This collar slides on a small anchor's shank and locks four hinged flukes, open or folded. Datum: its underside when lowered, on the shank's axis.

- Shank: 17 mm bar with a 17.4 mm foot, over which the collar is fitted. Two pairs of opposite lugs, 26.5 mm across and 5.5 mm wide, have undersides at 21 and 113 mm, sloped for an 18 mm lead rising clockwise from above.
- Flukes open: four seats form a 45 degree cone, widening upward, 24.5 mm in radius at datum.
- Crown: a 24 mm hub reaches 0.5 mm above datum.
- Flukes folded: the backs of their tips lie at 15.3 mm radius at 100.4 mm height and lean in at about 30 degrees; the tips end at 104.2 mm.
- Castings scatter by about 1 mm; neither lock may rattle.
- A fluke can push the collar up with 790 N.
- Turned by gloved hands, in salt water and sand, without springs.
- Everything stays within 90 mm diameter.
- 20,000 a year, at low cost.

Scatter of 1 mm rules out a flat bayonet, so two ramps of 18 mm lead wedge under the lugs; 20 degrees more twist takes up 1 mm. The ramps are dished by 3 degrees, so that a lug bears first at its outer end. A low lip between each ramp's foot and its keyway catches the lug if the wedge slackens.

Underneath, a rim of 52 mm diameter, rounded to 2.5 mm, sits in the open flukes' seats. Inside it, a 30 degree cone 13.5 mm deep presses the folded tips against the shank, with about 1 mm left above them.

The 19 mm bore and the 28.5 by 7.5 mm keyways leave 1 mm a side, enough for rough castings and sand. The keyways lie 103 degrees from the locked position. Two horns rise to 28.5 mm above the underside as finger grips, and also end the twist.

Ductile iron stands the lug load and knocks. It is sand cast upright with one core for cup, bore and keyways, then zinc plated and powder coated.

The part in CadQuery (millimetres):

```python
"""Collar."""

from math import cos, radians, sin, tan
import cadquery as cq

SHANK_D = 17
LUG_SPAN, LUG_W = 26.5, 5.5
EDGE_R = 1.5
COLLAR_D = 52
RIM_R = 2.5
DOME_H, DOME_TOP_D, SHOULDER_R = 24, 26, 5
RAMP_H, RAMP_LEAD, RAMP_DISH = 21, 18, 3  # two self-locking screw ramps wedge under the lugs
CATCH_CLOCK, CATCH_H = 75, 1.8  # a lip between each ramp's foot and its keyway stops a slack collar
CUP_D, CUP_ANGLE, CUP_DEPTH = 40.8, 30, 13.5  # a cone that pinches the folded tips against the shank
PLAY = 2  # of bore and keyways, on the width
TWIST = 103
HORN_CLOCK, HORN_R, HORN_BLEND = -53, 10.5, 3
HORN = [(5, 25, 12), (16, 23.5, 8), (28.5, 17.5, 6)]  # height, outer radius, width


def slope(angle):
    return tan(radians(angle))


def pair(part, clock=0):
    """Two of a part, opposite each other about the Z axis."""
    return cq.Workplane().polarArray(0, clock, 360, 2).eachpoint(lambda loc: part.val().moved(loc))


def horn_section(z, outer, width):
    wire = cq.Workplane(origin=((HORN_R + outer) / 2, 0, z)).rect(outer - HORN_R, width).val()
    return wire.fillet2D(2.5, wire.Vertices())


def collar_outside():
    r, top = COLLAR_D / 2, (DOME_TOP_D / 2, DOME_H)
    foot, clock = RAMP_H - RAMP_LEAD * CATCH_CLOCK / 360, radians(CATCH_CLOCK)
    start = cq.Plane((0, 0, 0), (cos(clock), sin(clock), 0), (sin(clock), -cos(clock), 0))

    def dome(arc):
        return (
            cq.Workplane(start)
            .lineTo(r - RIM_R, 0)
            .tangentArcPoint((r, RIM_R), relative=False)
            .tangentArcPoint(top, relative=False)
            .lineTo(0, DOME_H)
            .close()
            .revolve(arc, (0, 0), (0, -1))
        )

    # A ramp rises out of its pocket and ends in a horn; it is dished, so that a lug bears first at its outer end
    helix = cq.Wire.makeHelix(RAMP_LEAD, RAMP_LEAD / 2, r, lefthand=True)
    path = cq.Workplane(obj=helix.moved(cq.Location((0, 0, 0), (0, 0, 1), CATCH_CLOCK)))
    thread = (
        cq.Workplane(start)
        .transformed(rotate=(0, 0, RAMP_DISH), offset=(SHANK_D / 2, foot, 0))
        .rect(r, 10, centered=False)
        .sweep(path, isFrenet=True)
    )
    ramp = dome(CATCH_CLOCK - HORN_CLOCK + 5).cut(thread)
    ramp = ramp.edges("%BSPLINE").sort(lambda e: e.Length())[-1].fillet(SHOULDER_R)

    # A horn: finger grip, and stop for the twist
    horn = cq.Workplane(obj=cq.Solid.makeLoft([horn_section(*section) for section in HORN]))
    horn = horn.faces(">Z").edges().fillet(EDGE_R)

    above = cq.Workplane("XY", origin=(0, 0, foot + CATCH_H)).circle(COLLAR_D).extrude(COLLAR_D)
    collar = dome(360).cut(above).edges(">Z").fillet(SHOULDER_R)

    def at_horn_root(edge):
        box = edge.moved(cq.Location((0, 0, 0), (0, 0, 1), -HORN_CLOCK)).BoundingBox()
        half = HORN[0][2] / 2
        return -half < box.ymin and box.ymax < half and HORN[0][0] < box.zmin and box.zmax < foot + CATCH_H + 1

    collar = collar.union(pair(horn, HORN_CLOCK)).edges().filter(at_horn_root).fillet(HORN_BLEND)

    # The pockets, whose end walls are the catches
    pocket = (
        cq.Workplane(start)
        .moveTo(0, foot)
        .rect(LUG_SPAN / 2 + PLAY, CATCH_H, centered=False)
        .revolve(45, (0, 0), (0, -1))
    )
    return collar.cut(pair(pocket)).union(pair(ramp))


def collar_inside():
    """The cup that takes the folded tips, the bore and the two keyways."""
    cone = cq.Solid.makeCone(CUP_D / 2, CUP_D / 2 - CUP_DEPTH * slope(CUP_ANGLE), CUP_DEPTH)
    cup = cq.Workplane(obj=cone).edges(">Z").fillet(2)
    bore = cq.Workplane().circle((SHANK_D + PLAY) / 2).extrude(HORN[-1][0])
    keyway = cq.Sketch().rect(LUG_SPAN + PLAY, LUG_W + PLAY, angle=TWIST).vertices().fillet(2)
    keyways = cq.Workplane().placeSketch(keyway).extrude(HORN[-1][0])
    return cup.union(bore).union(keyways)


result = collar_outside().cut(collar_inside())
```
